- One side of the square air shroud round a motor. It guides the fan's air, sheds heat and carries a lifting point.
- The same section must serve all four sides, which meet at the 45° corner planes.
- Datum: shaft axis, and the shroud's front end. Sideways positions are from the panel's centre line.
  - Motor housing: bare ribs 93 mm from the axis, 8.5 mm wide, at ±37.75 mm; M4 threads at 20, 83 and 146 mm
  - Rear cover at 282 mm: M4 screws ±84.4 mm sideways, 95.5 mm from the axis
  - Fan, 172 mm across, in the last 51 mm
  - Lifting nuts: 12 × 12 × 4 mm with a 7.5 mm neck, sliding at 63 mm; 400 N across the slot, 230 N inward at the sling, 50 mm above the slot
- Nothing beyond 108 mm from the axis.
- 2,000 of this side a year, 8,000 lengths in all.

Everything the panel does runs along its length, so one 6063-T6 extrusion holds it all, and 8,000 lengths a year carry the die. The only machining on this side is sawing, six 4.5 mm holes and two M4 threads in the rear end.

The outer face is 106.5 mm from the axis and the wall 3.5 mm thick. Two channels drop to the housing's ribs. Their 2.5 mm floors take the M4 screws and pass heat straight into the panel. Nine inner fins, 3 mm thick, give it to the air; the middle five stop 1 mm short of the housing.

T-slots at ±63 mm hold the lifting nuts behind 2.2 mm lips. Each slanted edge has a 3.3 mm port, tapped 11 mm deep for the rear cover. One edge has a tongue and the other a groove with 0.3 mm of play, so four equal sections close into a square.

The part in CadQuery (millimetres):

```python
"""Far panel, drawn above the shaft's axis, with the shroud's front end at z = 0. Stations (_X) count from the motor's flange face, SHROUD_X ahead of that end."""

import math
import cadquery as cq

TAP_DRILL = {2.5: 2.05, 3: 2.5, 4: 3.3, 5: 4.2, 6: 5, 8: 6.8, 12: 10.2}
CLEAR = {2.5: 2.9, 3: 3.4, 4: 4.5, 5: 5.5, 6: 6.6, 8: 9}
HOUSING = 186
SHROUD, SHROUD_CUT, SHROUD_X, SHROUD_L, PANEL_WALL = 213, 26, 113, 282, 3.5
CHANNEL_U, CHANNEL_W, CHANNEL_FLOOR = 37.75, 8, 2.5  # the channels' floors lie bare on the housing's ribs, in heat paste
PANEL_FIN_T, MIDDLE_FINS, MIDDLE_FIN_V, CORNER_FINS = 3, range(-22, 23, 11), 94, [(63, 71), (71.5, 80)]  # inside, in the fan's air: places and tips
T_SLOT_U, T_SLOT_W, T_LIP, T_ROOM = 63, 8, 2.2, (13, 4.5)
CENTRE_LINE, PANEL_R = (1.8, 0.7), 0.5
SEAM_GAP, SEAM_BLOCK, TONGUE, TONGUE_PLAY = 0.4, (12.5, 9.5), (2.2, 2.3), 0.3  # tongue and groove
PORT_AT = (7.8, 5)  # screw port: from the seam, under the face
PANEL_SCREW_X = (133, 196, 259)
COVER_SCREW = (4, 12)
COVER_TAP = 11
NECK_H = (SHROUD - HOUSING) / 2


def tan(degrees):
    return math.tan(math.radians(degrees))


def at_seam(back, under):
    """A place on a panel's slanted edge: back from the seam, and under the face."""
    middle = (SHROUD - SHROUD_CUT) / 2
    return middle - (back + under) / math.sqrt(2), middle + (back - under) / math.sqrt(2)


PORTS = [(side * at_seam(*PORT_AT)[0], at_seam(*PORT_AT)[1]) for side in (-1, 1)]
PANEL_SCREWS = [(u, x) for x in PANEL_SCREW_X for u in (-CHANNEL_U, CHANNEL_U)]
PANEL_FLOOR_V = HOUSING / 2 + CHANNEL_FLOOR


def panel_extrusion():
    """One extrusion serves all four sides: it lies above the axis, a tongue on one edge and a groove in the other."""
    face, back, lip = SHROUD / 2, SHROUD / 2 - PANEL_WALL, SHROUD / 2 - T_LIP
    c0, c1 = CHANNEL_U - CHANNEL_W / 2, CHANNEL_U + CHANNEL_W / 2
    m0, m1, t0, t1, floor = T_SLOT_U - T_SLOT_W / 2, T_SLOT_U + T_SLOT_W / 2, T_SLOT_U - T_ROOM[0] / 2, T_SLOT_U + T_ROOM[0] / 2, lip - T_ROOM[1]
    knee, gap, middle = face - SHROUD_CUT, SEAM_GAP / 2, SEAM_BLOCK[1] / 2
    outside = [(CENTRE_LINE[0] / 2, face), (c0, face), (c0, PANEL_FLOOR_V), (c1, PANEL_FLOOR_V), (c1, face), (m0, face), (m0, lip), (t0, lip), (t0, floor), (t1, floor), (t1, lip), (m1, lip), (m1, face),
               (knee, face), at_seam(gap, 0)]
    inside = [at_seam(gap, SEAM_BLOCK[1]), at_seam(*SEAM_BLOCK), at_seam(SEAM_BLOCK[0], PANEL_WALL), (knee - PANEL_WALL * tan(22.5), back), (t1 + PANEL_WALL, back), (t1 + PANEL_WALL, floor - PANEL_WALL),
              (t0 - PANEL_WALL, floor - PANEL_WALL), (t0 - PANEL_WALL, back), (c1 + PANEL_WALL, back), (c1 + PANEL_WALL, HOUSING / 2), (c0 - PANEL_WALL, HOUSING / 2), (c0 - PANEL_WALL, back)]
    tongue, groove = [[at_seam(gap, middle - w), at_seam(gap + reach, middle - w), at_seam(gap + reach, middle + w), at_seam(gap, middle + w)]
                      for reach, w in ((-TONGUE[0] - SEAM_GAP, TONGUE[1] / 2), (TONGUE[0] + TONGUE_PLAY, TONGUE[1] / 2 + TONGUE_PLAY))]
    outline = [(-u, v) for u, v in outside + groove + inside] + (outside + tongue + inside)[::-1] + [(0, face - CENTRE_LINE[1])]
    body = cq.Workplane("XY").polyline(outline).close().extrude(SHROUD_L)
    for u, tip, root in [(u, MIDDLE_FIN_V, back) for u in MIDDLE_FINS] + [(side * u, tip, floor - PANEL_WALL) for side in (-1, 1) for u, tip in CORNER_FINS]:
        fin = cq.Workplane("XY").box(PANEL_FIN_T, root - tip, SHROUD_L, centered=(True, False, False))
        body = body.union(fin.translate((u, tip, 0)))
    return body.edges("|Z").fillet(PANEL_R)


ports = cq.Workplane("XY").pushPoints(PORTS).circle(TAP_DRILL[4] / 2).extrude(SHROUD_L)
cover_taps = cq.Workplane("XY", origin=(0, 0, SHROUD_L)).pushPoints(PORTS).circle(COVER_SCREW[0] / 2).extrude(-COVER_TAP)
screw_holes = (
    cq.Workplane("XZ", origin=(0, SHROUD / 2, 0))
    .pushPoints([(u, x - SHROUD_X) for u, x in PANEL_SCREWS])
    .circle(CLEAR[4] / 2)
    .extrude(NECK_H)
)

result = panel_extrusion().cut(ports).cut(cover_taps).cut(screw_holes)
```
